- Bottom of the closed front beam of a self-driving unloading machine; it ties the wheels to the beam's walls.
- Datum: machine centreline (x), beam's front face (y, rearward).
- Standing on it, welded: front and rear walls, 12 thick, outer faces at y 0 and 450; end walls, outer faces at x ±762; two ribs, 12 thick, centred at x ±302.
- Welded beneath: two wheel pads, x 469 to 690 on either side, y 8 to 472. Each brings up to 8 kN, half the machine's weight.
- Cables to the two wheel drives, 12 in diameter, come down out of the beam between the ribs. They run outward under it at y 240, in clips with M6 studs.
- A fitter must reach into the finished beam from below.
- Indoor dock, dusty. 150 a year.

The walls fix the outline, so this is a flat rectangle, 1,524 × 450, laser-cut from 10 mm S355. It needs no bend and welds readily to walls and pads.

The rest of the beam is closed to a hand, so access has to come through the floor. Two openings of 220 × 200 at x ±150 admit a hand and let the cables out. They lie between the ribs, with 36 mm left to each rib and 80 mm between the openings, and well away from the wheel pads, where the load enters. Their corners have a 40 mm radius, which keeps stress low and lets an edge guard follow the rim.

Four M6 threads at x ±320 and ±400, on the line y 240, take the cable clips. The 10 mm plate gives them full thread without nuts, which nobody could hold inside the beam.

The model, in build123d:

```python
"""Beam floor. Here y 0 lies 470 behind the beam's front face, and z 0 is the underside."""

import math
from collections import namedtuple
from build123d import *

DECK = 550                                   # top of the chassis above the floor
LEAD = 0.8                                   # lead-in chamfer of seats
BEAM_HALF = 762
BEAM_FRONT = -470
BEAM_REAR = -20
BEAM_BOTTOM = 360
DECK_T = 10
TUBE_H = 160
REAR_DECK = (-290, 440, 770)
REAR_DECK_T = 8
CASTOR_Y = 1555
CASTOR_PLATE_T = 20
AXLE_Y = -230
HAND_HOLE = (220, 200, 40)
HAND_HOLES_AT = [(-150, AXLE_Y), (150, AXLE_Y)]
WAY = {"X": Vector(1, 0, 0), "Y": Vector(0, 1, 0), "Z": Vector(0, 0, 1)}


def point(axis, level, at=(0, 0)):
    """The point at that level of an axis; at gives the other two coordinates in the order x, y, z."""
    return Vector(*at[:"XYZ".index(axis)], level, *at["XYZ".index(axis):])


def facing(side, level, at=(0, 0)):
    """A frame at that point whose z looks toward a side such as "-Y"."""
    return Plane(point(side[1], level, at), WAY["Y" if side[1] == "X" else "X"], WAY[side[1]] * (1 if side[0] == "+" else -1)).location


OVER = Rot(180, 0, 0)
PITCH = {3: 0.5, 4: 0.7, 5: 0.8, 6: 1, 8: 1.25, 10: 1.5, 12: 1.75, 14: 2, 16: 2, 18: 1.5, 20: 2.5}          # M18 is a fine thread
CORE = {3: 2.5, 4: 3.3, 5: 4.2, 6: 5, 8: 6.8, 10: 8.5, 12: 10.2, 14: 12, 16: 14, 18: 16.5, 20: 17.5}
Hole = namedtuple("Hole", "kind at along d depth")


def hole_along(kind, piece, frame, d, depth):
    """A hole that enters along the frame's -z, in the coordinates of the piece."""
    plane = Plane(piece.inverse() * frame)
    return Hole(kind, Vector(*(round(c, 5) for c in plane.origin)), Vector(*(round(-c, 9) for c in plane.z_dir)), d, depth)


def outline(points):
    """A face from corners (u, v), or (u, v, radius) where the corner is rounded."""
    path = []
    for before, corner, after in zip(points[-1:] + points[:-1], points, points[1:] + points[:1]):
        p = Vector(corner[:2])
        a, b = (Vector(before[:2]) - p).normalized(), (Vector(after[:2]) - p).normalized()
        if len(corner) > 2 and corner[2]:
            half = math.radians(a.get_angle(b)) / 2
            run = corner[2] / math.tan(half)
            path.append((p + a * run, p + (a + b).normalized() * corner[2] * (1 / math.sin(half) - 1), p + b * run))
        else:
            path.append((p,))
    edges = []
    for here, following in zip(path, path[1:] + path[:1]):
        if len(here) == 3:
            edges.append(Edge.make_three_point_arc(*here))
        if (here[-1] - following[0]).length > 1e-6:
            edges.append(Edge.make_line(here[-1], following[0]))
    return Face(Wire(edges))


def rect(u0, u1, v0, v1, r=0):
    return outline([(u0, v0, r), (u1, v0, r), (u1, v1, r), (u0, v1, r)])


def across(axis, level, face):
    """An outline laid across an axis at that level."""
    return facing({"X": "+X", "Y": "-Y", "Z": "+Z"}[axis], level) * face


def slab(axis, face, a, b, mode=Mode.ADD):
    """Extrudes an outline, or a list of them, along an axis from a to b."""
    extrude([across(axis, a, f) for f in (face if isinstance(face, list) else [face])], amount=abs(b - a), dir=WAY[axis] * math.copysign(1, b - a), mode=mode)


def hole_solid(h):
    r = h.d / 2
    if h.kind == "tap":
        core, deep = CORE[h.d] / 2, h.depth + 2 * PITCH[h.d]
        profile = [(r, 0), (r, h.depth), (core, h.depth), (core, deep), (0, deep + core * math.tan(math.radians(20)))]
    elif h.kind == "seat":
        profile = [(r + LEAD, 0), (r, LEAD), (r, h.depth), (0, h.depth)]
    elif h.kind == "sink":
        profile = [(r, 0), (0, r)]
    elif h.kind in ("pin", "way"):
        profile = [(r, 0), (r, h.depth), (0, h.depth + r * math.tan(math.radians(31)))]
    else:
        profile = [(r, 0), (r, h.depth), (0, h.depth)]
    return Plane(h.at, z_dir=h.along) * Solid.revolve(Plane.XZ * outline([(0, 0)] + profile), 360, Axis.Z)


def drill(list_of_holes):
    for kind in dict.fromkeys(h.kind for h in list_of_holes):
        add([hole_solid(h) for h in list_of_holes if h.kind == kind], mode=Mode.SUBTRACT)


BEAM_FLOOR = facing("+Z", BEAM_BOTTOM)
CASTOR_PLATE = facing("+Z", DECK - TUBE_H - CASTOR_PLATE_T, (0, CASTOR_Y))
LEAD_CLIPS = {"floor": [Pos(s * x, AXLE_Y, BEAM_BOTTOM) * OVER * Rot(0, 0, -90 * s) for s in (-1, 1) for x in (320, 400)],
              "deck": [Pos(x, y, DECK) * Rot(0, 0, 180) for x, y in ((400, -60), (-339, -130), (-339, -330))],
              "rear deck": [Pos(170, REAR_DECK[2] + 15, DECK + REAR_DECK_T) * Rot(0, 0, 180)],
              "castor plate": [CASTOR_PLATE * Pos(-40, -50, 0) * Rot(0, 180, 0)]}


def clip_taps(clips, piece, t):
    return [hole_along("tap through", piece, clip, 6, t) for clip in clips]


BEAM_FLOOR_HOLES = clip_taps(LEAD_CLIPS["floor"], BEAM_FLOOR, DECK_T)


def plate(face, t, list_of_holes=()):
    """A flat piece cut from sheet or plate."""
    with BuildPart() as p:
        slab("Z", face, 0, t)
        drill(list_of_holes)
    return p.part


w, h, r = HAND_HOLE

result = plate(rect(-BEAM_HALF, BEAM_HALF, BEAM_FRONT, BEAM_REAR, 4) - [Pos(*at) * rect(-w / 2, w / 2, -h / 2, h / 2, r) for at in HAND_HOLES_AT], DECK_T, BEAM_FLOOR_HOLES)
```
